- Ties the two side arms of a printer's bed to the lifting nut between them.
- Datum: axis of the lifting screw; x sideways, y forward.
- Arms: flat decks from x ±124 outward, taking 3.5 screws at x ±133, y -7, 30 and 67.
- Nut holder: on top, M4 at x ±22, y 0. A 16 mm shaft coupling comes up through the plate when the bed is down.
- An aluminium angle, 20 x 20 x 3, stiffens the rear: M4 at x ±46 and ±115, y -23, its back at y = -35.
- Rails pass beside the plate from x = -142 outward.
- A bed heater at up to 120 °C begins at y = 77, 12 mm above the plate.
- Load: 49 N at the nut, 260 N if the bed jams.
- 300 a year.

Everything here lies in one plane, so the piece is a flat panel with holes, laser-cut from 9 mm clear acrylic. Acrylic softens near 100 °C, and so the front edge stops at y = 75, just behind the heater.

The plate is 282 x 110 mm and clears the rail by 1 mm. Between the arm screws it spans 266 mm. At the 20 mm hole for the coupling 90 mm of width remains, so 49 N gives 49 x 266 / 4 / 1,215 = 2.7 MPa, and a jam about 14 MPa.

Stiffness is the harder matter. The plate alone would bend about 1 mm under 49 N. The aluminium angle is over ten times as stiff, so I give it four bolts along the rear edge and let it take most of the bending. Three screws on each side, spread over 74 mm, keep the arms parallel.

The model, in CadQuery:

```python
"""Bed plate. Ties the two arms to the Z nut. The lifting screw's axis lies at x = 0, y = -137 here."""

import cadquery as cq

Z_ROD_Y = -137
PLATE_T = 9
PLATE_HALF = 141
PLATE_REAR = -172
PLATE_FRONT = -62
ARM_SCREW_X = 133
ARM_SCREW_Y = (-144, -107, -70)
BEAM_BOLT_X = (-115, -46, 46, 115)
BEAM_BOLT_Y = 12
TOWER_BOLT = 22
M4_CLEAR = 4.5
CLEAR = {2.2: 2.4, 2.9: 3.2, 3.5: 3.8}
SIDES = (-1, 1)

ARM_SCREWS = [(side * ARM_SCREW_X, y) for side in SIDES for y in ARM_SCREW_Y]
BEAM_BOLTS = [(x, PLATE_REAR + BEAM_BOLT_Y) for x in BEAM_BOLT_X]
TOWER_BOLTS = [(k * TOWER_BOLT, Z_ROD_Y) for k in SIDES]

plate = (
    cq.Workplane("XY", origin=(0, PLATE_REAR, 0))
    .box(2 * PLATE_HALF, PLATE_FRONT - PLATE_REAR, PLATE_T, centered=(True, False, False))
    .edges("|Z")
    .fillet(3)
    .faces(">Z")
    .workplane(origin=(0, 0, PLATE_T))
    .pushPoints([(0, Z_ROD_Y)])
    .hole(20)
    .pushPoints(ARM_SCREWS)
    .hole(CLEAR[3.5])
    .pushPoints(BEAM_BOLTS + TOWER_BOLTS)
    .hole(M4_CLEAR)
)

result = plate
```
